This beam carries a welding robot's wrist from one side of the forearm. Datum: roll axis x, from the elbow axis; y across; z up; in mm.

- Root: flat face at y = -58, with M6 threads at x = 303, 346, 394 and z = -42, -106, and 6 mm pins at (324, -42) and (370, -106).
- Bend reducer at x = 695, z = 0, seated on y = -58 and reaching toward -y: body 64 diameter and 28.5 long, twelve M3 on a 74 circle.
- Two 40 mm square motors reach toward +y, on plates 44 × 69 with M4 at ±29 in z: one at (371, -74), seated at y = -81; one at (320, -74), at y = -94.
- Belt cover on y = -94: M4 at (279, -72), (374, -20), (410, -110), (500, -89.5), (590, 21.5), (604, -64), (736, 0).
- Wrist and payload: 10 kg.
- Low weight matters. 60 a year.

The reducer and root share one plane, and the outer motor and cover share another, so the beam is a plate 36 mm thick between two milled faces. Its outline wraps 48 mm radii round the reducer and the motors, which leaves about 9 mm outside the reducer's screws.

A356, sand cast flat, needs no core: every hollow opens to one side. Between motors and wrist, a pocket from the outer face leaves a 9 mm web between a lower rim about 16 mm wide and an upper one that narrows from 29 to 19 mm toward the wrist, a channel that saves weight where bending is lower than at the root. With the forearm rolled on its side, 100 N at 300 mm from the last screws bends that section (I about 220,000 mm⁴ at the wrist's end, where it is least) by 100 × 300³ / (3 × 72,000 × 220,000) = 0.06 mm.

A cast window lets the motors through, and a milled step sets the inner motor's plate 13 mm deeper. The screws to the root are sunk, so their heads clear the belts.

The root's pin at (324, -42) fits a round 6.01 mm hole, which places the beam. The pin at (370, -106) fits a slot 6.01 mm wide and 6.21 mm long, which points at the first pin and only keeps the beam from turning. Two round holes would leave the pins 0.01 mm of play at most. Beam and root are milled apart, so the distance between their holes, 78.8 mm, won't always agree that closely, and the beam might not go on. With the slot, the distance may be 0.1 mm out either way, and both pins are plain round ones.

CAD program (CadQuery, mm):

```python
"""Forearm beam."""

import math
import cadquery as cq

FOREARM = 695
BEAM_IN, BEAM_OUT, BEAM_R, BEAM_KNOTS = -58, -94, 48, [(320, -72), (405, -70), (FOREARM, 0)]
BEAM_SCREWS = [(x, z) for x in (303, 346, 394) for z in (-42, -106)]
BEAM_PINS = [(324, -42), (370, -106)]  # the first fits a round hole, the second a slot
PIN_HOLE, PIN_SLOT = 6.01, 0.2  # width of both; how much longer than wide the slot is, as beam and root are milled apart
COVER_SCREWS = [(279, -72), (374, -20), (410, -110), (500, -89.5), (590, 21.5), (604, -64), (FOREARM + 41, 0)]
WRIST_MOTOR_Z, MOTOR_PLATE, MOTOR_PLATE_SCREWS, BELT_STANDOFF = -74, (44, 69, 4), [(0, -29), (0, 29)], 19.5
MARK = (2.5, 4)  # a pair of drilled dots meets at the zero of each axis
STOCK = 3
DRAFT = 1.2
WAVE = {"bend": dict(od=84, flange=7, pcd=74, screw=3, body=64, depth=28.5, out=20, length=56.5, bore=19, shaft=24, out_d=54, out_pcd=40, out_n=12, out_m=3, in_d=32, in_pcd=25.5)}
BELT_PITCH = 5
PULLEY_W = 12
SMALL_TEETH = 24
LARGE_TEETH = 30
BELTS = {"bend": (LARGE_TEETH, 160), "twist": (SMALL_TEETH, 177)}  # teeth of the driven pulley and of the belt
CLEAR = {3: 3.4, 4: 4.5, 5: 5.5, 6: 6.6, 8: 9, 10: 11, 12: 13.5, 16: 18}


def near(y, x=0, z=0):
    """A face that looks along -y; on it, points are (x, z)."""
    return cq.Workplane("XZ", origin=(x, y, z))


def far(y, x=0, z=0):
    """A face that looks along +y; on it, points are (x, -z)."""
    return cq.Workplane(cq.Plane((x, y, z), (1, 0, 0), (0, 1, 0)))


def bearing(a, b):
    return math.degrees(math.atan2(b[1] - a[1], b[0] - a[0]))


def wave_input_end(joint):
    """Height of the input shaft's end above the unit's seat: it lies below it."""
    return WAVE[joint]["out"] + 1 - WAVE[joint]["length"]


def belt_centres(joint):
    teeth, length = BELTS[joint]
    step, free = (teeth - SMALL_TEETH) * BELT_PITCH / math.pi, (length - (teeth + SMALL_TEETH) / 2) * BELT_PITCH
    return (free + math.sqrt(free ** 2 - 2 * step ** 2)) / 4


BELT_Y = {"bend": BEAM_IN + wave_input_end("bend") - 1 - PULLEY_W / 2, "twist": BEAM_OUT - BELT_STANDOFF}
MOTOR_X = {joint: FOREARM - math.sqrt(belt_centres(joint) ** 2 - WRIST_MOTOR_Z ** 2) for joint in BELT_Y}


def beam_casting():
    body = (
        near(BEAM_IN + STOCK)
        .polyline(BEAM_KNOTS).close()
        .offset2D(BEAM_R + 0.8)
        .extrude(BEAM_IN - BEAM_OUT + 2 * STOCK, taper=DRAFT)
    )
    a, b = (445, 61), (622, 17)
    pocket = (
        far(BEAM_OUT - STOCK)
        .pushPoints([((a[0] + b[0]) / 2, (a[1] + b[1]) / 2)])
        .slot2D(math.dist(a, b) + 2 * 32, 2 * 32, bearing(a, b))
        .extrude(30, taper=4)
        .faces(">Y").edges().fillet(4)
    )
    window = (
        far(BEAM_OUT - STOCK, 346, WRIST_MOTOR_Z)
        .placeSketch(cq.Sketch().rect(110, 50).vertices().fillet(8))
        .extrude(50, taper=DRAFT)
    )
    return body.cut(pocket).cut(window)


def motor_pocket(seat):
    return (
        near(seat, MOTOR_X["bend"], WRIST_MOTOR_Z)
        .rect(MOTOR_PLATE[0] + 8, MOTOR_PLATE[1] + 2)
        .extrude(20)
        .edges("|Y").fillet(7)
    )


def pin_slot():
    """Lies round the second pin, with its length toward the first."""
    return (
        near(BEAM_IN)
        .pushPoints(BEAM_PINS[1:])
        .slot2D(PIN_HOLE + PIN_SLOT, PIN_HOLE, bearing(*BEAM_PINS))
        .extrude(10)
    )


thickness = BEAM_IN - BEAM_OUT
bore_r = WAVE["bend"]["body"] / 2
lead_in = cq.Solid.makeCone(bore_r + 0.5, bore_r, 0.5, cq.Vector(FOREARM, BEAM_IN, 0), cq.Vector(0, -1, 0))

beam = (
    beam_casting()
    .intersect(near(BEAM_IN).rect(2000, 2000).extrude(thickness))
    .cut(near(BEAM_IN, FOREARM).circle(bore_r).extrude(thickness))
    .cut(cq.Workplane(obj=lead_in))
    .cut(near(BEAM_IN, FOREARM).polarArray(WAVE["bend"]["pcd"] / 2, 15, 360, 12).circle(3 / 2).extrude(10))
    .cut(near(BEAM_IN).pushPoints(BEAM_PINS[:1]).circle(PIN_HOLE / 2).extrude(10))
    .cut(pin_slot())
    .cut(motor_pocket(BELT_Y["bend"] + BELT_STANDOFF))
)

for joint, y in BELT_Y.items():
    beam = (
        beam.copyWorkplane(near(y + BELT_STANDOFF, MOTOR_X[joint], WRIST_MOTOR_Z))
        .pushPoints(MOTOR_PLATE_SCREWS)
        .hole(4, 10.5)
    )

beam = (
    beam.copyWorkplane(near(BEAM_OUT))
    .pushPoints(BEAM_SCREWS)
    .cboreHole(CLEAR[6], 11, thickness - 13)
    .pushPoints(COVER_SCREWS)
    .hole(4, 12)
)

zero_mark = (
    cq.Workplane("YZ", origin=(FOREARM + BEAM_R + 2, BEAM_IN - 5, 0))
    .circle(MARK[0] / 2)
    .extrude(-MARK[1])
)

result = beam.cut(zero_mark)
```
